This is the bottom of a folding quadcopter's body, 200,000 a year. Datum: floor z = 0, centreline x = 0, nose toward −y. The middle body sits on it at z = 30, with screw holes at (±17.8, 36) and (±25, −42.8), the latter in 3.7 mm spigots that reach down to z = 28.5, and 1.7 mm locating holes at (±18.6, −8). Two arm barrels, 12.4 across, 7.8 high and bored 5.9, turn about (±25, −42.8) with undersides at z = 22, from 20° forward of square to 82° rearward. Each brings up to 400 N·mm of bending. A pawl bored 2.9 pivots at (±22.4, −51.3); its spring pushes 18 N at (±12, −50.6), z = 27.8.

A battery 28 wide enters from the tail, between z = 11.5 and 29.7, as far as y = −18; its lower corners are stepped beyond x = ±11.3, up to z = 13.5, and a 9 mm wide latch under it catches at y = 37. The header that it plugs into slides down over a 1 mm wall at y = −19.8; it is 9.8 wide between its grooves and reaches from z = 24 to 29.8. The camera's 17 mm side discs lie on the axis y = −65.5, z = 30. Each side piece is gripped between the two bodies by a 5.2 mm tube and by fins 12 across in y and 1.8 thick, which reach out to x = ±20.2. A 25.8 x 20.8 cover closes the belly at (0, −37.3); its two hooks, 6.8 wide, snap over ledges at x = ±13.1, z = 21. The tail end stands on the floor.

At this volume the shell is an ABS moulding with 1 mm walls, parted on the z = 30 seam so that the core forms the arm slots and the battery's mouth. The ends of each slot are the arm's stops.

The hinge posts are 5.7 mm across and hollow for a screw from below. As a cantilever, a post's root sees 400 / 14.6 = 27 MPa, against about 40 for ABS at yield. Beside each post stand the pawl's peg and a pocket for the spring, which a web ties to the flank under the hinge.

A bulkhead at y = −19.8 with two buttresses stops the battery 0.2 mm beyond its place; the latch's window leaves another 0.4 mm behind the latch, so the battery has 0.6 mm of play. The mouth's lower corners are filled to match the pack's steps, so an upside-down pack won't enter. Slots in the belly let air in, and a window takes the battery's latch. Two hollow feet at (±11, 35.5) reach the floor. Two dowels and the screw towers locate and hold the middle body.

The part in FreeCAD (millimetres):

```python
"""Lower shell."""

import FreeCAD as App
import Part
from FreeCAD import Vector
from math import hypot, radians, tan

WALL = 1
RIB = 1
DRAFT = 1
PLAY = 0.1  # on each side
END_PLAY = 0.2
BELLY_Z = 10
SEAM_Z = 30
RECESS_Y = -53.6
HULL = [(21.7, RECESS_Y, 2), (21.7, 40.5, 2), (15.8, 46, 1.2)]
BELLY_TIERS = [(BELLY_Z, 4.4), (14.5, 0.6), (SEAM_Z + 3, -0.1)]
CHEEK_UP = [(-32, -6, 0), (-35, 13.6, 8), (-55, 13.4, 4), (-62, 11, 2.5), (-76.4, 10.7, 9), (-77, -6, 0)]  # y, height from the seam
CHEEK_DOWN = [(-32, -6, 0), (-33, 9.7, 3), (-76.4, 10, 9), (-77, -6, 0)]
CHEEK_TIERS = [(20.5, 0), (25.2, 0.4), (28, 2.2), (29.6, 4.8)]
COLLAR = [(-35, -6, 0), (-36, 8.8, 0), (-73.5, 8.2, 7), (-74, -6, 0)]
COLLAR_X = 18.1
FEET, FOOT_D, FOOT_TAPER = (11, 35.5), 5, 6
TAIL_SCREWS = (17.8, 36)
DOWELS = (18.6, -8)
THROUGH = 1.9
WELL = 3.7
SEAT = 1.2
PEG = 1.45
FRONT_PIVOT, FRONT_OPEN, FRONT_FOLD = (25, -42.8, 22), -20, 102
BARREL_R = 6.2
POST_D = 5.7
HUB_R = 3.9
HUB_H = 7.8
SPIGOT_D, SPIGOT_H = 3.7, 1.5  # the shell above enters each post and props its top
BEAM_W = 9
PAWL_PEG = (6.6, 5.9)
PAWL_PEG_D = 2.7
PAWL_Z = 5.8
PAWL_H = 3.8
PAWL_BACK = 8.2
SPRING_D = 3.4
SPRING_L = 7
TILT_Y = -65.5
KEY = (12, 1.8, 5.2)  # span and thickness of the side piece's fins, and its tube
PACK_W = 28
PACK_Y = (-18, 50)
PACK_Z = (11.5, 29.7)
PACK_SEAM = 26.6
REBATE = (11.3, 13.5)  # x, z of the step in both lower corners, which lets the pack in one way up only
LATCH_Y = (20, 38)
BARB_W = 9
CONTACT_Z = PACK_SEAM
BULKHEAD_Y = -19.8
HATCH, HATCH_AT, HATCH_KEY = (26, 21), (0, -37.3), 2.6
HOOK_Z = 21


def both_sides(half):
    return half + [(-x, *rest) for x, *rest in half[::-1]]


def mirrored(shape):
    """The shape's image on the other side of the part."""
    # mirror() applies a shape's own placement twice; a compound around it has none
    return Part.Compound([shape]).mirror(Vector(0, 0, 0), Vector(1, 0, 0)).childShapes()[0]


def pair(*shapes):
    return [s for shape in shapes for s in (shape, mirrored(shape))]


def shifted(corners, by):
    """The corners of an anticlockwise outline, moved inward."""
    out, n = [], len(corners)
    for i, p in enumerate(corners):
        ways = [(b[0] - a[0], b[1] - a[1]) for a, b in ((corners[i - 1], p), (p, corners[(i + 1) % n]))]
        (ax, ay), (bx, bv) = [(x / hypot(x, y), y / hypot(x, y)) for x, y in ways]
        k = by / (1 + ax * bx + ay * bv)
        ease = [max(e - k * (ax * bv - ay * bx), 0.3) if e else 0 for e in p[2:]]
        out.append((p[0] - k * (ay + bv), p[1] + k * (ax + bx), *ease))
    return out


def eased(corners, place):
    """A closed outline with rounded corners; place puts each (u, v) in space."""
    n, points = len(corners), [Vector(c[0], c[1], 0) for c in corners]

    def toward(i, k):
        way = points[k % n] - points[i]
        reach = min(corners[i][2], way.Length * (0.48 if corners[k % n][2] else 0.95))
        return points[i] + way.normalize() * reach

    def at(p):
        return Vector(*place(p.x, p.y))

    edges = []
    for i in range(n):
        if corners[i][2]:
            curve = Part.BezierCurve()
            curve.setPoles([at(toward(i, i - 1)), at(points[i]), at(toward(i, i + 1))])
            edges.append(curve.toShape())
        edges.append(Part.LineSegment(at(toward(i, i + 1)), at(toward((i + 1) % n, i))).toShape())
    return Part.Wire(edges)


def ruled(outlines):
    """A solid that runs straight from each outline to the next; its flat faces are true planes."""
    faces = [Part.Face(outlines[0]), Part.Face(outlines[-1])]
    for near, far in zip(outlines, outlines[1:]):
        for a, b in zip(near.Edges, far.Edges):
            p = [a.valueAt(a.FirstParameter), a.valueAt(a.LastParameter), b.valueAt(b.LastParameter), b.valueAt(b.FirstParameter)]
            flat = isinstance(a.Curve, Part.Line) and abs((p[1] - p[0]).cross(p[3] - p[0]).normalize().dot(p[2] - p[0])) < 1e-8
            faces.append(Part.Face(Part.makePolygon(p + p[:1])) if flat else Part.makeRuledSurface(a.copy(), b.copy()))
    return Part.Solid(Part.Shell(faces))


def along_z(u, v, w):
    return u, v, w


def tiered(corners, tiers, wall=0, place=along_z):
    """A solid through one outline at several levels, each with its inset. With wall: the room inside it."""
    if wall:
        side = [(-60, tiers[0][0]), *[(-inset, w) for w, inset in tiers], (-60, tiers[-1][0])]
        tiers = [(w, -r) for r, w in shifted(side, wall)[1:-1]]
    return ruled([eased(shifted(corners, inset), lambda u, v: place(u, v, w)) for w, inset in tiers])


def block(x, y, z):
    """A box between pairs of coordinates."""
    return Part.makeBox(x[1] - x[0], y[1] - y[0], z[1] - z[0], Vector(x[0], y[0], z[0]))


def fin(x, y, tip, root, draft=DRAFT):
    """A rib or block that has the given size at its tip and widens toward its root."""
    corners = [(x[0], y[0], 0), (x[1], y[0], 0), (x[1], y[1], 0), (x[0], y[1], 0)]
    return tiered(corners, [(tip, 0), (root, -abs(root - tip) * tan(radians(draft)))])


def pin(at, d, tip, root, draft=0.7):
    """A round boss, well or hole that is d across at its tip and widens toward its root."""
    base, way, h = Vector(at[0], at[1], tip), Vector(0, 0, 1 if root > tip else -1), abs(root - tip)
    return Part.makeCone(d / 2, d / 2 + h * tan(radians(draft)), h, base, way) if draft else Part.makeCylinder(d / 2, h, base, way)


def lathed(profile):
    """A solid of revolution about z through points (radius, z)."""
    points = [Vector(r, 0, z) for r, z in profile]
    return Part.Face(Part.makePolygon(points + points[:1])).revolve(Vector(0, 0, 0), Vector(0, 0, 1), 360)


def above(z):
    return block((-150, 150), (-150, 150), (z, z + 150))


def cheek(side, wall=0):
    """The upper (side 1) or lower half of a camera cheek, with the collar that takes a side piece."""

    def place(y, h, x):
        out = (x - CHEEK_TIERS[0][0]) / (CHEEK_TIERS[-1][0] - CHEEK_TIERS[0][0])
        return x + (0.11 * out - 0.015) * (y + 60) + (0.5 - out) * 0.06 * h, y, SEAM_Z + side * h

    def collar_place(y, h, x):
        return x - 0.015 * (y - TILT_Y) + 0.03 * h, y, SEAM_Z + side * h

    collar = tiered(COLLAR, [(COLLAR_X, 0), (24, 0)], wall, collar_place)
    return tiered(CHEEK_UP if side > 0 else CHEEK_DOWN, CHEEK_TIERS, wall, place).fuse(collar)


def foot(wall):
    return pin(FEET, FOOT_D - 2 * wall, wall, BELLY_Z + 3 - wall, FOOT_TAPER)


def lower_skin(wall=0):
    return tiered(both_sides(HULL), BELLY_TIERS, wall).fuse(pair(cheek(-1, wall), foot(wall)))


def pawl_aim(opened, fold):
    return 180 + opened + fold / 2


def hinge_slot(pivot, opened, fold):
    """The room that an arm sweeps. Its two ends are the arm's stops."""
    low, high, half = min(opened, opened + fold), max(opened, opened + fold), BEAM_W / 2 - 0.1

    def at(angle, reach, beside):
        p = App.Rotation(Vector(0, 0, 1), angle).multVec(Vector(reach, beside, 0))
        return p.x, p.y, 0

    fan = [at(low, 0, -half), at(low, 22, -half), at((low + high) / 2, 26, 0), at(high, 22, half), at(high, 0, half)]
    sweep = tiered(fan, [(-0.3, 0), (12, -0.2)]).fuse(pin((0, 0), 2 * BARREL_R + 0.5, -0.3, 12))
    return sweep.translated(Vector(*pivot))


def hinge_post(pivot):
    """The journal on which an arm turns, with its thrust face, root fillet and lead-in, and a socket for the spigot of the shell above."""
    r, socket, top, floor = POST_D / 2, SPIGOT_D / 2 + 0.07, HUB_H + PLAY, spigot_end(pivot) - pivot[2]
    profile = [(0, -1, 0), (HUB_R, -1, 0), (HUB_R, 0, 0), (r + 0.05, 0, 0.4), (r - 0.02, top - 0.2, 0), (r - 0.22, top, 0), (socket + 0.02, top, 0), (socket, floor, 0), (0, floor, 0)]
    post = Part.Face(eased(profile, lambda r, z: (r, 0, z))).revolve(Vector(0, 0, 0), Vector(0, 0, 1), 360)
    return post.translated(Vector(*pivot))


def hinge_top(pivot):
    return pivot[2] + HUB_H + END_PLAY


def spigot_end(pivot):
    return hinge_top(pivot) - SPIGOT_H


def screw_well(at, top, mouth):
    """A well from below, and the hole through its seat."""
    return pin(at, WELL, top - SEAT, mouth, 0.6).fuse(pin(at, THROUGH, top - SEAT - 1, top + 1))


def at_pawl(pivot, opened, fold, *shapes):
    place = App.Placement(Vector(pivot[0], pivot[1], 0), App.Rotation(Vector(0, 0, 1), pawl_aim(opened, fold))).toMatrix()
    return [shape.transformed(place) for shape in shapes]


def pawl_seats(pivot, opened, fold, floor, beside):
    """The pawl's peg on its pillar, a pocket for the spring's end, and a web that ties the pocket to the flank under the hinge."""
    (x, y), z, end, half = PAWL_PEG, pivot[2] + PAWL_Z, PAWL_BACK + SPRING_L, SPRING_D / 2 + PLAY
    step, top, r = z - PAWL_H / 2, pivot[2] + HUB_H, PAWL_PEG_D / 2
    peg = lathed([(0, step - 1), (r + 0.02, step - 1), (r - 0.02, top - 0.3), (r - 0.3, top), (0, top)]).translated(Vector(x, y, 0))
    pillar = pin(PAWL_PEG, PAWL_PEG_D + 0.8, step, floor, 0.6).fuse(fin((x - 0.8, x + 0.8), (y, y + 5), step - 0.2, floor, 0.6))
    pocket = fin((end - 1.4, end + 1.2), (-half - RIB, half + beside), top, floor, 0.6)
    pocket = pocket.cut(fin((end - 3, end), (-half, half), z - half, top + 1, 0.6).fuse(fin((end - 3, end), (-half, half), top - 0.5, top + 1, 45)))
    pocket = pocket.cut(fin((end - 3, end), (-half, half), z - half, floor - 1, -0.6))
    web = fin((HUB_R, end + 0.5), (-0.45, 0.45), pivot[2] - 0.6, floor, 0.6).fuse(fin((end - 3.5, end + 0.5), (-0.45, 0.45), z - half, floor, 0.6))
    return at_pawl(pivot, opened, fold, peg, pillar, pocket, web)


def key_pad(side):
    """Doubles the collar's wall where it grips the side piece."""
    return fin((COLLAR_X - 1, COLLAR_X + 1.9), (TILT_Y - 12, TILT_Y + KEY[0] / 2 + 1.5), SEAM_Z - side, SEAM_Z + 12 * side, 0.6)


def key_hole():
    tube = Part.makeCylinder(KEY[2] / 2 + 0.05, 3.3, Vector(COLLAR_X - 1, TILT_Y, SEAM_Z), Vector(1, 0, 0))
    slot = block((COLLAR_X - 1, COLLAR_X + 2.3), (-KEY[0] / 2 - PLAY, KEY[0] / 2 + PLAY), (-KEY[1] / 2 - 0.02, KEY[1] / 2 + 0.02))
    return tube.fuse(slot.translated(Vector(0, TILT_Y, SEAM_Z)))


def hatch_outline():
    """Its front corners are cut off, so that the cover fits one way round only."""
    x, y = HATCH[0] / 2, HATCH[1] / 2
    return both_sides([(x - HATCH_KEY, -y, 0), (x, HATCH_KEY - y, 0), (x, y, 0)])


def hatch(low, high):
    return tiered(hatch_outline(), [(low, 0), (high, 0)]).translated(Vector(*HATCH_AT, 0))


def belly_holes():
    """The hatch, the vents behind it and under the battery, and the window for the battery's latch."""
    z, half = (BELLY_Z - 1, BELLY_Z + WALL + 0.2), BARB_W / 2 + 1
    vents = [block((x - 0.8, x + 0.8), y, z) for x in (-8, -4, 0, 4, 8) for y in ((-25, -21), (-14, 3), (7, 24))]
    return [hatch(*z), *vents, block((-half, half), (LATCH_Y[1] - 11, LATCH_Y[1] - 0.6), z)]


def battery_mouth():
    """Its lower corners are filled, to suit the pack's rebates."""
    key = fin((REBATE[0] + 0.3, 17), (38, 53), REBATE[1] - 0.3, BELLY_Z)
    return fin((-PACK_W / 2 - 0.05, PACK_W / 2 + 0.05), (39, 52), BELLY_Z + WALL + 0.1, SEAM_Z + 1, 0.7).cut(pair(key))


def lower_room():
    floor, y = BELLY_Z + WALL, HATCH_AT[1]
    bulkhead = fin((-21.2, 21.2), (BULKHEAD_Y - RIB / 2, BULKHEAD_Y + RIB / 2), SEAM_Z - 0.2, floor - 0.5, 0.6).cut(fin((-5, 5), (-25, -15), CONTACT_Z - 2.6, SEAM_Z))
    guides = [fin((PACK_W / 2 + 0.45, 21.2), (v - RIB / 2, v + RIB / 2), SEAM_Z - 0.2, floor - 0.5, 0.6) for v in (DOWELS[1], 14)]
    rails = fin((9.5, 10.5), (PACK_Y[0] - 0.5, 30), PACK_Z[0] - PLAY, floor - 0.5)
    rails = rails.fuse(fin((6, 19), (FEET[1] - 7, FEET[1] + 5), PACK_Z[0] - PLAY, floor - 0.5).cut(foot(WALL)))  # thickens the floor round a foot
    rails = rails.fuse(fin((PACK_W / 2 + 0.25, PACK_W / 2 + 0.25 + RIB), (DOWELS[1], 46), REBATE[1] + 2, floor - 0.5))  # guides the pack's flank from the mouth on
    rails = rails.fuse(fin((REBATE[0] + 0.3, PACK_W / 2 + 0.5), (40, 46), REBATE[1] - 0.3, floor - 0.5))  # backs the key in the mouth
    buttress = fin((9.5, 10.5), (BULKHEAD_Y - 5, PACK_Y[0] - END_PLAY), SEAM_Z - 0.4, floor - 0.5, 0.6)  # the battery's stop
    catch = fin((HATCH[0] / 2 + 0.1, HATCH[0] / 2 + 1.2), (y - 3.5, y + 3.5), HOOK_Z, floor - 0.5, 0.6)
    catch = catch.fuse(fin((HATCH[0] / 2 + 0.6, 16), (y - 3.4, y - 0.6), HOOK_Z, floor - 0.5, 0.6))
    tower = pin(TAIL_SCREWS, WELL + 2, SEAM_Z, BELLY_Z, 0.6).fuse(fin((TAIL_SCREWS[0], 21.2), (TAIL_SCREWS[1] - 2, TAIL_SCREWS[1] + 2), SEAM_Z - 0.2, floor))
    room = lower_skin(WALL)
    room = room.fuse(pair(hinge_slot(FRONT_PIVOT, FRONT_OPEN, FRONT_FOLD), fin((18, 22.6), (-41, -33.8), FRONT_PIVOT[2] - 0.3, SEAM_Z + 1)))
    room = room.fuse(battery_mouth())
    for shape in [bulkhead, *pair(*guides, pin(DOWELS, PEG + 1, SEAM_Z - 0.2, floor - 0.5, 0.6), rails, buttress, catch, tower, key_pad(-1), hinge_post(FRONT_PIVOT), *pawl_seats(FRONT_PIVOT, FRONT_OPEN, FRONT_FOLD, BELLY_Z, 2.2))]:
        room = room.cut(shape)
    return room


def lower_wells():
    return pair(screw_well(TAIL_SCREWS, SEAM_Z, BELLY_Z - 1), screw_well(FRONT_PIVOT, spigot_end(FRONT_PIVOT), 18))


def hatch_stops():
    x, y, floor = HATCH[0] / 2, HATCH_AT[1], BELLY_Z + WALL
    return pair(*[block((x - 1, x + 1.2), (y + v - 1.3, y + v + 1.3), (floor - 0.05, floor + 1)) for v in (-6.3, 6.3)])


lug = pin(FRONT_PIVOT, 2 * BARREL_R + 0.3, FRONT_PIVOT[2] - 1.4, FRONT_PIVOT[2] + 0.2).common(block((20.9, 40), (-60, 0), (0, 30)))
shell = lower_skin().fuse(pair(lug))
shell = shell.cut(above(SEAM_Z))
shell = shell.cut(lower_room())
shell = shell.fuse(pair(pin(DOWELS, PEG, SEAM_Z + WALL, SEAM_Z - 2, 0)))
for shapes in (belly_holes(), lower_wells(), pair(key_hole())):
    shell = shell.cut(shapes)
shell = shell.fuse(hatch_stops())

result = shell.removeSplitter()
Part.show(result)
```
